Two of these hold a small bedding spreader on a machine; 120 are needed a year. The spreader is a 30 mm square tube lying along the machine, and its inner face is the datum.

That face rests against the ends of two upright plates, each 12.7 mm thick. The lug joins the tube to the inner side of one plate. An M8 × 20 bolt comes through the plate from outside, 18 mm in from the tube's face and level with its middle. There is no room for a spanner on the lug's side.

Further in, the deck's side begins 40 mm from the tube's face, and a lip lies 21 mm below the tube's middle. Somebody may step on the tube with 500 N. Lime, slurry and hosing are daily.

With no room for a spanner behind it, the lug has to be the nut. It is a small S235 plate, laser-cut, galvanised with the spreader and then tapped M8. After 12.7 mm of plate the bolt has 7.3 mm left, so a 6.35 mm lug uses its full thickness as thread.

It is 30 mm long, which leaves 12 mm of steel beyond the hole's centre and 10 mm to the deck. At 26 mm high it is 4 mm lower than the tube, so there is a 2 mm step above and below for the weld. It also clears the lip by 8 mm.

One bolt in each lug is enough. The tube's flat face bears on the ends of the upright plates and keeps the spreader from turning when somebody steps on it.

CAD program (build123d, mm):

```python
"""Spreader lug. From the tube's inner face."""

from build123d import *

T6 = 6.35
TUBE = 30
SPREADER_AT = (-452, -255, 491)
SPREADER_BOLT_Y = -222
CUT = Mode.SUBTRACT


def outline(*points):
    """A face through (x, y) or (x, y, corner radius)."""
    area = sum(a[0] * b[1] - b[0] * a[1] for a, b in zip(points, points[1:] + points[:1]))
    with BuildSketch() as face:
        Polygon(*[p[:2] for p in (points if area > 0 else points[::-1])], align=None)
        for x, y, *radius in points:
            if radius:
                fillet(face.vertices().sort_by_distance((x, y, 0))[0], radius[0])
    return face.sketch


def plate(t, face, *drillings):
    """A flat piece on z = 0, with (diameter, points) for each size of hole."""
    with BuildPart() as part:
        with BuildSketch():
            add(face)
            for d, points in drillings:
                with Locations(*points):
                    Circle(d / 2, mode=CUT)
        extrude(amount=t)
    return part.part


def oblong(length, width, radius=2, at=(0, 0)):
    return outline(*[(at[0] + x * length / 2, at[1] + y * width / 2, radius) for x, y in ((-1, -1), (1, -1), (1, 1), (-1, 1))])


result = plate(T6, oblong(TUBE, TUBE - 4, 1, (TUBE / 2, 0)), (8, [(SPREADER_BOLT_Y - SPREADER_AT[1] - TUBE / 2, 0)]))
```
